Backbone of a robot-carried tool with a spindle. Datum: spindle axis; y up, z back from the front plate's rear face. Sizes in mm.

- Underside y = −48, flat on a robot bracket: six M6 screws at x −25, 0, 25 and z 81, 106.
- Front plate at z = 0, rear plate at z = 127: M5 screws at x ±20, y −42. The front plate also has a 4 mm dowel hole and slot at x ±10, y −42.
- The spindle's block stands on y = −36, centred at z 48: M5 threads at x ±22.5, dowel hole and slot at x ±12.
- On the same face: a sensor, M3 at x ±13, z 18; a cable clip, M4 at x −25, z 64.
- A sheet cover, 79 wide inside, slides down over it: M4 screws at y −42, z 6.5.
- The tool weighs 5.5 kg; with the robot's acceleration, 110 N acts up to 97 ahead of the first M6 row.
- 300 a year.

The part ties two plates, a spindle block and a robot bracket together in line, so it is one milled plate of 6061-T6: 79 × 12 × 127 mm, anodised.

Strength doesn't set the thickness. At the front M6 row the moment is 110 × 97 = 10,700 N·mm. Across the three holes the section modulus is 61 × 12² / 6 = 1,460 mm³, so the stress is 7 MPa. What needs 12 mm is the M5 threads in the end faces, which keep 3.5 mm of metal above and below. The M6 threads also get 12 mm of length, twice their diameter.

Pressed dowels, two in the front end and two under the block, set the spindle central to the front plate; the screws only clamp. The block's screws come from below in counterbores 5.4 mm deep, so their heads stay inside the flat underside. A 0.8 mm chamfer on the upper edges leads the cover on.

The model, in CadQuery:

```python
"""Gun base."""

import cadquery as cq

UP = (0, 0, 1)
DOWN = (0, 0, -1)
FRONT = (0, -1, 0)
BACK = (0, 1, 0)
SIDES = (-1, 1)
CLEAR = {3: 3.4, 4: 4.5, 5: 5.5}  # clearance holes
PITCH = {3: 0.5, 4: 0.7, 5: 0.8, 6: 1.0, 10: 1.5}
POINT = 0.3  # the height of a drill's point, as a part of its diameter
COUNTERBORE = {4: (8, 4.4), 5: (10, 5.4)}  # diameter, depth
DOWEL_PRESS = 3.98
DOWEL_DEPTH = 8
SHEET = 1.52  # all sheet metal, and its inner bend radius
GUN_W = 82
GUN_L = 163
AXIS_H = 48
FRONT_T = 16
SUPPORT_T = 10
BASE_T = 12
REAR_T = 10
FRAME_TAP = 13
COVER_TAP = 8
SENSOR_TAP = 7.5
FRAME_Z = FRONT_T + SUPPORT_T
REAR_Z = GUN_L - REAR_T
BASE_Y = BASE_T - AXIS_H
INNER_W = GUN_W - 2 * SHEET  # the seats of the cover's screws, to which its free lower edges spring
BASE_EDGE = 0.8
FRAME_SCREWS, FRAME_DOWELS = ([(s * x, BASE_T / 2 - AXIS_H, 0) for s in SIDES] for x in (20, 10))
COVER_MID = (FRAME_Z + GUN_L) / 2
COVER_SCREW_Y, COVER_SCREW_ZS = BASE_T / 2 - AXIS_H, [COVER_MID + s * 62 for s in SIDES]
MOUNT_HOLES = [(x, z) for x in (-25, 0, 25) for z in (107, 132)]  # M6 on a 25 grid, for the robot's bracket
SENSOR_CLIP_AT = (-25, BASE_Y, 90)
CLIP_TAP = 7.5
MAGNET_Z = 44
SENSOR_HOLES = 26
BLOCK_Z = 64
BLOCK_T = 20
BLOCK_SCREW_X = 22.5
BLOCK_DOWEL_X = 12
BLOCK_MID = BLOCK_Z + BLOCK_T / 2


def at(point, way=UP):
    """A place whose z axis points along way."""
    return cq.Plane(origin=point, normal=way)


def drill(body, points, way, d, depth):
    """Flat-bottomed or through holes from the points, along way."""
    for p in points:
        body = body.cut(cq.Workplane(at(p, way)).circle(d / 2).extrude(depth))
    return body


def blind_hole(body, points, way, d, depth):
    """Holes that end in the drill's point."""
    hole = (
        cq.Workplane("XZ")
        .polyline([(0, 0), (d / 2, 0), (d / 2, depth), (0, depth + POINT * d)])
        .close()
        .revolve(360, (0, 0), (0, 1))
    )
    for p in points:
        body = body.cut(cq.Workplane(obj=hole.val().moved(at(p, way).location)))
    return body


def tap(body, points, way, d, depth):
    """Blind tapped holes: the thread, and three pitches of core hole under it."""
    body = blind_hole(body, points, way, d - PITCH[d], depth + 3 * PITCH[d])
    return drill(body, points, way, d, depth)


def counterbore(body, points, way, d, through):
    body = drill(body, points, way, CLEAR[d], through)
    return drill(body, points, way, *COUNTERBORE[d])


def cover_taps(z):
    return [([(s * INNER_W / 2, COVER_SCREW_Y, z)], (-s, 0, 0), 4, COVER_TAP) for s in SIDES]


BASE_L = REAR_Z - FRAME_Z
BASE_EDGE_TAPS = [
    (FRAME_SCREWS, UP, 5, FRAME_TAP),
    ([(x, y, BASE_L) for x, y, _ in FRAME_SCREWS], DOWN, 5, FRAME_TAP),
    *cover_taps(COVER_SCREW_ZS[0] - FRAME_Z),
]
BASE_MOUNT_HOLES = [(x, -AXIS_H, z - FRAME_Z) for x, z in MOUNT_HOLES]
BASE_BLOCK_HOLES, BASE_DOWEL_HOLES = (
    [(s * x, -AXIS_H, BLOCK_MID - FRAME_Z) for s in SIDES] for x in (BLOCK_SCREW_X, BLOCK_DOWEL_X)
)
BASE_SENSOR_HOLES = [(s * SENSOR_HOLES / 2, BASE_Y, MAGNET_Z - FRAME_Z) for s in SIDES]
BASE_CLIP_HOLES = [(x, y, z - FRAME_Z) for x, y, z in [SENSOR_CLIP_AT]]

# its dowels centre the spindle in the front plate's bore
base = (
    cq.Workplane("XY", origin=(0, BASE_Y - BASE_T / 2, 0))
    .box(INNER_W, BASE_T, BASE_L, centered=(True, True, False))
    .faces(">Y")
    .edges()
    .chamfer(BASE_EDGE)
)
for holes in BASE_EDGE_TAPS:
    base = tap(base, *holes)
base = counterbore(base, BASE_BLOCK_HOLES, BACK, 5, BASE_T)
base = blind_hole(base, FRAME_DOWELS, UP, DOWEL_PRESS, DOWEL_DEPTH)
base = drill(base, BASE_DOWEL_HOLES, BACK, DOWEL_PRESS, BASE_T)
base = tap(base, BASE_SENSOR_HOLES, FRONT, 3, SENSOR_TAP)
base = tap(base, BASE_CLIP_HOLES, FRONT, 4, CLIP_TAP)
base = drill(base, BASE_MOUNT_HOLES, BACK, 6, BASE_T)

result = base
```
